We need 100 hubs a year for the free-running front wheels of a slow field robot. With the tyre's mid-plane as zero and outward positive, the bought wheel's disc has its inner face at 26 mm, a 62 mm pilot hole and five M10 bolts on a 100 mm circle. The fixed axle carries two 6205 ball bearings, 25 × 52 × 15, at −38 to −23 and 7 to 22 mm. A 32 × 52 × 7 seal sits at −47 to −40 mm, and a 52 mm press-in dust cap closes the outer end beyond the axle's tip at 33 mm. The wheel load reaches 3 kN in ruts, in mud and water.

The load at zero falls between the bearings, and the outer one takes 3 × 30.5 / 45 = 2.0 kN. Both turn slowly, so seats and sealing matter more than speed.

The hub is turned from S355 hollow bar, and its seats are ground. The 52 mm bores leave a 46 mm land from −23 to 7 mm between them, whose shoulders locate both outer rings. The inner bore runs on to −48 mm for the seal, the outer one to 42 mm for the dust cap.

Outside, a 70 mm body gives 9 mm of wall round the inner bearing. The flange is 125 mm across and 10 mm thick, tapped right through for the five M10 bolts. A 62 mm pilot beyond it centres the wheel, so the bolts only clamp.

The model, in build123d:

```python
"""Swivel hub."""

import math
from build123d import *

ROOF = 1445
BAY = 570
CORNER = 380
END = BAY + CORNER
SKIN = 2
STRUT_FOOT = 1100
LATCH_GRIP = 50
SKIRT_SCREWS = (-400, -200, 0, 200, 400)
CURTAIN_SCREWS = (-750, -450, -150, 150, 450, 750)
TUBE = 40
TUBE_WALL = 3
HALF = TUBE / 2
FRAME_Y = 820
SILL_Z, CARRIER_Z, ROOF_BEAM_Z = 680, 1160, 1400
END_RAIL_X = END - LATCH_GRIP + HALF
OUTRIGGER = END_RAIL_X - HALF - BAY
OUTRIGGER_X = BAY + OUTRIGGER / 2
POST_Z = (ROOF_BEAM_Z + SILL_Z) / 2
BRACE_PIN = 155
WALL_BOLTS = [(FRAME_Y, POST_Z - 180), (FRAME_Y, POST_Z + 180), (620, ROOF_BEAM_Z)]
WALL_HOLE, WALL_WASHER = 11, (6.4, 17, 3)  # they let a housing lie 2.5 off the frame's holes, each way
SILL_SCREWS = (-300, 300)
POST_SCREWS = (-280, -105, 70)
BUMPER_SCREWS = (-400, 0, 400)
CAMERA_SCREWS = (835, 860)
SWITCH_SCREWS = (-11, 11)
BEAM = 80
BEAM_WALL = 3
SLIDE = 70
CLAMPS = (430, 515)
CLAMP_PAD = (140, 60, 20)
PUCK_SEAT = (46, 7)
NUT_PCD = 38
NUT_SCREWS = (-45, 75, 195)
NUT_LUG = 10
LEG_FACE = -95
DRIVE_PCD = 140
DRIVE_DISC = (13, 18)
GEAR_PCD = 146
SWIVEL_PCD, SWIVEL_PILOT, SWIVEL_DISC = 100, 62, (26, 30)
HEAD_D = 95
HEAD_Z = 565
CROWN_Z, CROWN_PCD = 545, 68
ARM_THICK = 12
ARM_FACE = -76
LEAD_IN = 0.5
TIGHT = 0.03
STUB_AXLE = [(20, ARM_FACE - 38, ARM_FACE), (45, ARM_FACE, -52), (32, -52, -38), (24.98, -38, 33)], []
SWIVEL_HUB = [(70, -48, 16), (125, 16, 26), (SWIVEL_PILOT, 26, 42)], [(52 - TIGHT / 2, -48, -23), (46, -23, 7), (52 - TIGHT / 2, 7, 42)]  # two bearings 6205 and a shaft seal
MODULE_X = 60
SHOULDER_Z = 850
BASE_R = 100
PLATFORM_R = 45
ROD_PITCH = 70
STUD_REACH = 14
BAR = ROD_PITCH - 2 * STUD_REACH
ARM_PLATE = 16
ARM_CLAMP = -21
ARM_LUG = 13
SERVO_FACE = 27
BRACKET_THICK = 12
BRACKET_SCREWS = (-14, 14)
BRACKET_DOWELS = (-30, 30)
BRACKET_Y = SERVO_FACE - BRACKET_THICK / 2
DOWEL = 4
BASE_Z, BASE_THICK = 45, 10
HANGER_THICK = 8
RAIL_X = 150
RAIL = (40, 80)
RAIL_FOOT = CARRIER_Z - HALF - RAIL[1]
HANGER_Z = RAIL_FOOT - SHOULDER_Z - HANGER_THICK
PILLAR = [(20, 0, HANGER_Z - BASE_Z - BASE_THICK)], []
FINGER_THICK = 6
FINGER_WIDTH = 24
FINGER_SCREWS = (-7, -18)
EYE_X, EYE_HOLES, LAMP_X, MODULE_LAMPS, LAMP_HOLES = -275, (-22.5, 22.5), -240, (-100, 100), (-40, 40)
PROCESSOR_SCREWS = (160, 156)
COVER_SCREWS = (90, 140)
BOARD_HOLES = (138, 88)
TIE_Y = 363
TIE_BAR = (30, 15)


def ring(pcd, count, start=0):
    """Points on a bolt circle."""
    return [(pcd / 2 * math.cos(a), pcd / 2 * math.sin(a)) for a in (math.radians(start + 360 * k / count) for k in range(count))]


def corners(across, along):
    return [(x * across / 2, y * along / 2) for x in (-1, 1) for y in (-1, 1)]


def through_tube(mouth, way, d, head):
    """The screw's head passes the near wall of a frame tube and bears on the far one, so that the tube isn't crushed."""
    return [(mouth, way, head, TUBE_WALL, False), (tuple(m + w * (TUBE - TUBE_WALL) for m, w in zip(mouth, way)), way, d, TUBE_WALL, False)]


UP, DOWN = (0, 0, 1), (0, 0, -1)
NUT_HOLES = [ring(NUT_PCD, 1, a)[0] for a in NUT_SCREWS]
GEAR_HOLES = ring(GEAR_PCD, 4, 45)
RIVET_NUT = {4: (6, 9), 5: (7, 10), 6: (9, 12)}  # thread: diameter, and length as set
RIVET_NUTS = {
    "sill_beam": [((x, s * HALF, 0), (0, -s, 0), 6) for x in SILL_SCREWS for s in (-1, 1)],
    "roof_beam": [((0, 0, HALF), DOWN, 6)] + [((x, HALF, 0), (0, -1, 0), 6) for x in SILL_SCREWS],
    "corner_post": [((STRUT_FOOT - POST_Z, 0, HALF), DOWN, 6)],
    "inner_post": [((x, 0, HALF), DOWN, 6) for x in POST_SCREWS],
    "skirt_rail": [((x, HALF, 0), (0, -1, 0), 5) for x in SKIRT_SCREWS] + [((x, 0, HALF), DOWN, 4) for x in SWITCH_SCREWS],
    "curtain_rail": [((x, HALF, 0), (0, -1, 0), 5) for x in CURTAIN_SCREWS],
    "end_rail": [((x, 0, -HALF), UP, 6) for x in BUMPER_SCREWS],
    "camera_arm": [((x - OUTRIGGER_X, 0, -HALF), UP, 6) for x in CAMERA_SCREWS],
    "knee_brace": [((BRACE_PIN, s * HALF, 0), (0, -s, 0), 6) for s in (-1, 1)],
}
BOLT_HOLES = {
    "roof_beam": [hole for s in (-1, 1) for hole in through_tube((s * WALL_BOLTS[2][0], HALF, 0), (0, -1, 0), WALL_HOLE, WALL_WASHER[1] + 2)],
    "corner_post": [hole for _, z in WALL_BOLTS[:2] for hole in through_tube((z - POST_Z, 0, HALF), DOWN, WALL_HOLE, WALL_WASHER[1] + 2)],
    "carrier_rail": [hole for s in (-1, 1) for hole in through_tube((MODULE_X + s * RAIL_X, 0, HALF), DOWN, 9, 15)],
}
HOLES = {
    **{tube: [(mouth, way, RIVET_NUT[size][0], TUBE_WALL, False) for mouth, way, size in nuts] + BOLT_HOLES.get(tube, []) for tube, nuts in RIVET_NUTS.items()},
    "carrier_rail": BOLT_HOLES["carrier_rail"],
    "axle_beam": [
        *[((s * x, 0, -BEAM / 2), UP, PUCK_SEAT[0], BEAM_WALL, False) for x in CLAMPS for s in (-1, 1)],
        *[((s * x, BEAM / 2, 0), (0, -1, 0), PUCK_SEAT[0], BEAM_WALL, False) for x in CLAMPS for s in (-1, 1)]],
    "clamp_pad": [((x - sum(CLAMPS) / 2, 0, -CLAMP_PAD[2] / 2), UP, 12, CLAMP_PAD[2] - PUCK_SEAT[1], True) for x in CLAMPS],
    "nut_lug": [((x, y, NUT_LUG), DOWN, 5, NUT_LUG, True) for x, y in NUT_HOLES],
    "swivel_slide": [((0, SLIDE / 2, 0), (0, -1, 0), HEAD_D + 0.2, SLIDE, False)],  # the saddle for the head tube
    "stub_axle": [((STUB_AXLE[0][1][0] / 2, 0, ARM_FACE + 5), (-1, 0, 0), 6, STUB_AXLE[0][1][0], False)],  # for a tommy bar, while its nuts are tightened
    "spine_block": [((0, 0, 0), (0, -1, 0), 6.6, ROOF - SKIN - ROOF_BEAM_Z - HALF, False)],
    "tie_bar": [((s * TIE_Y, 0, TIE_BAR[1] / 2), DOWN, 9, TIE_BAR[1], False) for s in (-1, 1)],
    "kingpin": [((x, y, CROWN_Z - HEAD_Z), UP, 10, 18, True) for x, y in ring(CROWN_PCD, 4, 45)],
    "swivel_arm": [((x, y, 0), DOWN, 11, ARM_THICK, False) for x, y in ring(CROWN_PCD, 4, 45)],
    "swivel_hub": [((x, y, SWIVEL_DISC[0]), DOWN, 10, 10, True) for x, y in ring(SWIVEL_PCD, 5, 90)],
    "drive_housing": [((x, y, LEG_FACE), UP, 10, 14, True) for x, y in GEAR_HOLES],
    "drive_hub": [((x, y, DRIVE_DISC[0]), DOWN, 12, 14, True) for x, y in ring(DRIVE_PCD, 5, 90)],
    "servo_bracket": [
        *[((x, BASE_Z, BRACKET_THICK / 2), (0, -1, 0), 6, 15, True) for x in BRACKET_SCREWS],
        *[((x, BASE_Z, BRACKET_THICK / 2), (0, -1, 0), DOWEL, 9, False) for x in BRACKET_DOWELS]],
    "upper_arm": [((ARM_CLAMP, ARM_LUG, ARM_PLATE / 2), (0, -1, 0), 5.5, ARM_LUG, False), ((ARM_CLAMP, -ARM_LUG, ARM_PLATE / 2), (0, 1, 0), 5, ARM_LUG, True)],
    "platform": [(tuple((Rot(Z=a) * Pos(PLATFORM_R, s * BAR / 2)).position), tuple((Rot(Z=a) * Pos(0, -s)).position), 6, 15, True) for a in (0, 120, 240) for s in (-1, 1)],
    "finger": [((FINGER_WIDTH / 2, y, FINGER_THICK / 2), DOWN, 4.5, FINGER_THICK, False) for y in FINGER_SCREWS],
    "pillar": [((0, 0, z), way, 8, 24, True) for z, way in ((0, UP), (PILLAR[0][0][2], DOWN))],
    "elbow_bar": [((0, 0, s * BAR / 2), (0, 0, -s), 6, 15, True) for s in (-1, 1)],
    "base_plate": [(tuple((Rot(Z=a) * Pos(BASE_R + x, BRACKET_Y, BASE_THICK)).position), DOWN, d, BASE_THICK, False) for a in (0, 120, 240) for xs, d in ((BRACKET_SCREWS, 6.6), (BRACKET_DOWELS[:1], DOWEL)) for x in xs],
    "hanger_plate": [((x, y, HANGER_THICK), DOWN, d, HANGER_THICK, tap) for points, d, tap in (
        (corners(*PROCESSOR_SCREWS), 5, True), (corners(*BOARD_HOLES), 3, True), (corners(*COVER_SCREWS), 5, True),
        ([(EYE_X, y) for y in EYE_HOLES] + [(LAMP_X + x, y) for x in LAMP_HOLES for y in MODULE_LAMPS], 5.5, False)) for x, y in points],
}


def facing(point, way):
    """A place at that point, with its z along way."""
    return Location(Plane(origin=tuple(point), z_dir=tuple(way)))


def drill(holes):
    for mouth, way, d, depth, _ in holes:
        with Locations(facing(mouth, way)):
            Cylinder(d / 2, depth, align=(Align.CENTER, Align.CENTER, Align.MIN), mode=Mode.SUBTRACT)


def contour(steps, inside=False):
    """(radius, z) along the outside or the bore of a turned piece, with a lead-in on every edge that stands out."""
    points, out = [], -1 if inside else 1
    for k, (d, z0, z1) in enumerate(steps):
        r = d / 2
        rise = [out * (d - steps[n][0]) if 0 <= n < len(steps) else d for n in (k - 1, k + 1)]
        for z, inward, order in ((z0, LEAD_IN, 1), (z1, -LEAD_IN, -1)):
            step_up = rise[order < 0]
            points += [(r - out * LEAD_IN, z), (r, z + inward)][::order] if step_up > LEAD_IN else [(r, z + inward * (step_up > 0))]
    return points


def spin(points, mode=Mode.ADD, radius=0):
    """Revolves an outline of (radius, z) about z."""
    with BuildSketch(Plane.XZ) as section:
        Polygon(*points, align=None)
        if radius:
            fillet(section.vertices().filter_by(lambda v: v.X > 0), radius)
    revolve(section.sketch, Axis.Z, mode=mode)


def turned(outside, bore, holes=()):
    with BuildPart() as piece:
        spin(contour(outside) + (contour(bore, True)[::-1] or [(0, outside[-1][2]), (0, outside[0][1])]))
        drill(holes)
    return piece.part


result = turned(*SWIVEL_HUB, HOLES['swivel_hub'])
```
